A delivery robot's 6.5 kg battery pack lies between 34 and 124 mm over the floor, and this part must keep it from sliding out rearward in a 3 g jolt, about 190 N. It mates with the upright rear wall of a cross-beam, which begins 128 mm over the floor, stands 3.5 mm behind the pack's rear face and holds two M6 nuts, 36 mm apart and 145 mm over the floor; a foam pad, 50 × 36 × 5 mm, goes between part and pack. A lip juts out of the wall from 188 mm up, leads start 39 mm to each side of the middle, and a fitter must be able to take the part off on site; we need 100 a year for dry indoor use.

The wall and the pack's face are parallel and only 3.5 mm apart, so a flat plate does the job: it hangs from the wall and squeezes the 5 mm pad to 3.5.

It is 60 wide, which clears the leads, and runs from 62 to 184 mm over the floor. The lower part covers the pad. The upper end bears on the wall 39 mm above the screws, so the plate can't pivot about them.

A jolt bends it most at the screw holes: 190 N × 59 mm = 11.2 N m on a section of (60 − 13.2) × 4²/6 = 125 mm³, or 90 MPa. S235 in 4 mm has ample reserve.

It is laser-cut with 6 mm corners and two 6.6 mm holes, then powder coated. There is no bend and no tool. Two screws free the pack.

The model, in build123d:

```python
"""Battery stop. Its pad presses the pack forward; flat, y is the height over the floor."""

from build123d import *

CLEAR = {2: 2.2, 2.5: 2.7, 3: 3.4, 4: 4.5, 5: 5.5, 6: 6.6, 8: 9, 12: 13}  # clearance holes
PAN_T = 4
BATTERY_STOP_W, BATTERY_STOP_Z, BATTERY_STOP_SCREWS = 60, (62, 184), [(-18, 145), (18, 145)]

low, high = BATTERY_STOP_Z
with BuildPart() as part:
    with BuildSketch():
        with Locations((0, (low + high) / 2)):
            RectangleRounded(BATTERY_STOP_W, high - low, 6)
        with Locations(*BATTERY_STOP_SCREWS):
            Circle(CLEAR[6] / 2, mode=Mode.SUBTRACT)
    extrude(amount=PAN_T)

result = part.part
```
